Inside the base of a carrying case, a busway sample of about 7 kg can slide a few millimetres lengthwise. Each end wall needs a cushion to meet it.

Heights are measured down from the base's rim face, depths from the end wall's inner face.

1. The cushion fits between two side cushions that stand 128.8 mm apart, and rests on a floor cushion whose top is 100.4 mm down.
2. The wall's metal rim stands 1.3 mm proud of the wall for the top 12 mm. Rivet tails on it stand out another 0.6 mm. At the cushion's two lower corners, rivet tails stand 1.1 mm out of the wall.
3. The sample is 552 mm long. The two end walls' inner faces are 576.8 mm apart, and the sample must drop in freely by hand.
4. What touches the cushion is two upright steel edges, each 2.3 mm thick and 98 mm high. With the case stood on end they carry the sample's full 70 N.
5. It must not shed or scratch, and stays in place when the sample is lifted out.

Two per case make 400 a year.

Firm closed-cell EVA foam suits this: it cushions, does not shed, and glues well to the wall. Soft foam would let the narrow steel edges sink in, since 70 N on about 450 mm² is already 0.16 MPa.

The block is 128.8 mm wide and 100.4 mm high, filling the space between the other cushions up to the rim's face. It is 10 mm thick. Two of them leave 576.8 - 20 = 556.8 mm for a 552 mm sample, so 4.8 mm of play lets it drop in.

The glue face has a rebate along its top, 13 mm high and 2 mm deep. It clears the rim and its rivet tails, which together stand out 1.9 mm, so the foam lies flat on the wall below, where it only dents over the tails at its lower corners. A router cuts outline and rebate without a special tool.

The weak spot is a hard drop on the case's end: the steel edges will then cut into the foam.

The part in OpenSCAD (millimetres):

```openscad
// End lining.

$fn = 96;

case_w = 160;
base_depth = 118;
ply_t = 6;
facing_t = 0.3;  // the plywood's aluminium facing
skin = 1.3;      // wall of rims and trims
panel_t = ply_t + facing_t;
inset = skin + panel_t;
inner_w = case_w - 2 * inset;
rim_h = 12;
lining_t = 10;
side_lining_t = 8;
lining_h = base_depth - inset - lining_t;
rebate_h = rim_h + 1;  // clears the rim and its rivets
rebate_d = 2;
length = inner_w - 2 * side_lining_t;
thickness = lining_t;
eps = 0.01;

difference() {
    translate([-length / 2, -lining_h, -thickness])
        cube([length, lining_h, thickness]);

    // Rebate along the top edge
    translate([-length / 2 - eps, -rebate_h, -rebate_d])
        cube([length + 2 * eps, rebate_h + eps, rebate_d + eps]);
}
```
